This cover wraps the pelvis of a walking robot and closes the gap under its turning trunk, so that nobody gets a finger in. Heights are from the hip roll axes, depths from the waist axis. It can rest on two plates whose tops are at 70 mm and flat for 60 mm across the middle: one from 74 to 64 mm in front, one from 63 to 71 mm behind. Between them, touching both, stands a block 68 mm wide that rises to 87 mm. The trunk's floor is at 88.2 mm and turns 90° each way. Facing forward it reaches 143 mm to the front, 142 to each side and 108 to the back, where a pack 232 mm wide overhangs it to 222 mm, with its underside at 90 mm. It draws cooling air from below through a half-round opening in its front half, 92 mm in radius about the waist axis. The hips stand 110 mm either side of the middle. Their cradles rise to 62 mm when they roll, and the drives standing in them to 69 mm, about 120 mm from the middle. Further 96 mm drives run backward from the cradles at axis height. Expect knocks from boxes; 100 a year.

With one a robot and 100 a year, I print it in PA12 and paint it, since the undercut shape would need a costly mould. The shell is 2.8 mm thick and follows the trunk's outline at the top, 1.2 mm below the trunk's floor.

A plain open rim wouldn't do. When the waist turns 90°, the trunk's 108 mm back comes over a flank that is 142 mm wide, and 34 mm of it has only the pack above, about 4 mm clear. Part of the way round, the rim's front corners, 156 mm from the axis, stand out under a trunk side that reaches 142 mm, and up to 14 mm lies open. A 1.5 mm deck closes that. Its opening is 196 mm across, 6 mm wider all round than the air inlet, and round, so the inlet stays clear at every angle.

The flanks are cut up in an arch to nearly 70 mm, which lets the rolling cradles pass and the hip drives stick out behind. In front a panel hangs down to -14 mm, with its lower corners cut away. Two 4 mm ribs, 60 mm wide, reach in to the pelvis plates and take two M4 screws each. Each rib ends 0.5 mm short of the block between the plates. The block is 127 mm long, and ribs that reached its faces would leave nothing for the print's scatter and the paint; with their ends 128 mm apart, the apron goes down over it.

The part in FreeCAD (millimetres):

```python
"""Apron. The seam above it belongs to the waist. Its deck keeps fingers out, and is open only where the trunk's floor always covers it."""

import math
import FreeCAD as App
import Part
from FreeCAD import Vector

WAIST_Z = 87  # top of the pelvis above the hip roll axes
X, Y, Z = Vector(1, 0, 0), Vector(0, 1, 0), Vector(0, 0, 1)


def outline(origin, across, up, *corners):
    """A polygon of corners (x, y) or (x, y, radius), measured from origin along across and up."""
    points, bends = [origin + across * c[0] + up * c[1] for c in corners], []
    for k, p in enumerate(points):
        radius = corners[k][2] if len(corners[k]) > 2 else 0
        back, on = (points[k - 1] - p).normalize(), (points[(k + 1) % len(points)] - p).normalize()
        half = back.getAngle(on) / 2
        reach = radius / math.tan(half)
        middle = p + (back + on).normalize() * (radius / math.sin(half) - radius) if radius else p
        bends.append((p + back * reach, middle, p + on * reach))
    edges = []
    for (a, m, b), (following, _, _) in zip(bends, bends[1:] + bends[:1]):
        if (a - b).Length > 1e-6:
            edges.append(Part.Arc(a, m, b).toShape())
        if (following - b).Length > 1e-6:
            edges.append(Part.makeLine(b, following))
    return Part.Face(Part.Wire(edges))


def pairs(*spots):
    return [(s * x, y) for x, y in spots for s in (-1, 1)]


PELVIS_FRONT = -64
PELVIS_BACK = 63
PELVIS_TOP = 70

SCREW_HOLE_D = 4.5  # clearance for M4
APRON_SCREWS = pairs((10, PELVIS_FRONT - 5), (10, PELVIS_BACK + 4.5))
WALL = 2.8
DECK_T, DECK_OPENING = 1.5, 196  # of the apron's deck
RIB_GAP = 0.5  # from each rib's end to the pelvis block, for the print's scatter and the paint
APRON_SKIN = [(-14, -126, 88, -113, 152, 10, 132, 0.86, 0.7), (50, -137, 88, -123, 151, 10, 130, 0.86, 0.66), (68, -140, 88, -126, 145, 10, 115, 0.86, 0.63),
              (87, -143, 88, -129, 142, 10, 108, 0.86, 0.62)]


def even(rows):
    """Rows at even steps, on curves that pass through the given ones and never overshoot them."""
    steps = [math.hypot(b[0] - a[0], max(abs(b[i] - a[i]) for i in (1, 4, 6))) for a, b in zip(rows, rows[1:])]
    rates = [[(v - u) / h for u, v in zip(a, b)] for a, b, h in zip(rows, rows[1:], steps)]
    slopes = [rates[0], *([2 * p * q / (p + q) if p * q > 0 else 0 for p, q in zip(a, b)] for a, b in zip(rates, rates[1:])), rates[-1]]
    out, count = [], 2 * len(rows)
    for i in range(count):
        s, k = i * sum(steps) / (count - 1), 0
        while k < len(steps) - 1 and s > steps[k]:
            s, k = s - steps[k], k + 1
        t, h = s / steps[k], steps[k]
        out.append([(1 + 2 * t) * (1 - t) ** 2 * a + t * (1 - t) ** 2 * h * p + t * t * (3 - 2 * t) * b + t * t * (t - 1) * h * q
                    for a, b, p, q in zip(rows[k], rows[k + 1], slopes[k], slopes[k + 1])])
    return out


def section(z, front, crease_x, crease_y, half, widest, back, full, flank):
    """A crowned front panel between two creases, and one curve round both flanks and the back."""

    def along(poles, t):
        return poles[0] if len(poles) == 1 else along([a + (b - a) * t for a, b in zip(poles, poles[1:])], t)

    side = [Vector(crease_x, crease_y, z), Vector(half, widest + flank * (crease_y - widest), z), Vector(half, widest, z)]
    rear = [side[-1], Vector(half, widest + full * (back - widest), z), Vector(full * half, back, z), Vector(0, back, z)]
    points = [along(side, k / 3) for k in range(3)] + [along(rear, k / 4) for k in range(5)]
    points += [Vector(-p.x, p.y, z) for p in points[-2::-1]]
    panel = [points[-1], Vector(0, 2 * front - crease_y, z), points[0]]
    return [along(panel, k / 2) for k in range(3)], points


def spline(points):
    curve = Part.BSplineCurve()
    curve.interpolate(Points=points, Parameters=[float(k) for k in range(len(points))])
    return curve.toShape()


def skin(rows, wall=0.0, ends=(False, False)):
    """The solid through the rows, or with a wall the room in it. ends: whether bottom and top are closed, or by what share of the wall."""
    sections = [section(*row) for row in even(rows)]
    half = max(row[4] for row in rows)
    front, back = min(row[1] for row in rows), max(row[6] for row in rows)
    low, high = rows[0][0], rows[-1][0]
    floor, roof = (wall * (closed or -0.4) for closed in ends)

    def inward(p):
        return Vector(p.x * (1 - wall / half), p.y - wall * (2 * (p.y - front) / (back - front) - 1), p.z + floor - (floor + roof) * (p.z - low) / (high - low))

    wires = [Part.Wire([spline([inward(p) for p in run]) for run in s]) for s in sections]
    return Part.makeLoft(wires, True, False, False, 8)


# hollow skin, with the ribs left standing in its room
ribs = [Part.makeBox(60, 100, 4, Vector(-30, y, PELVIS_TOP)) for y in (PELVIS_FRONT - RIB_GAP - 100, PELVIS_BACK + RIB_GAP)]
room = skin(APRON_SKIN, WALL, (False, DECK_T / WALL))
for rib in ribs:
    room = room.cut(rib)
apron = skin(APRON_SKIN).cut(room)

# opening in the deck
apron = apron.cut(Part.makeCylinder(DECK_OPENING / 2, 2 * DECK_T, Vector(0, 0, WAIST_Z - 2 * DECK_T)))

# lower edge, seen from the side and from the front
side = outline(Vector(-200, 0, 0), Y, Z, (-108, -30), (-106, -6), (-78, 52, 40), (0, 72, 150), (90, 60, 200), (150, 54), (150, -30))
apron = apron.cut(side.extrude(X * 400))
for s in (-1, 1):
    corner = outline(Vector(0, -200, 0), X, Z, (s * 60, -20), (s * 60, -14), (s * 104, -8, 50), (s * 142, 44), (s * 170, 44), (s * 170, -20))
    apron = apron.cut(corner.extrude(Y * 140))

# screw holes through the ribs
for x, y in APRON_SCREWS:
    apron = apron.cut(Part.makeCylinder(SCREW_HOLE_D / 2, 4, Vector(x, y, PELVIS_TOP)))

result = apron
Part.show(result)
```
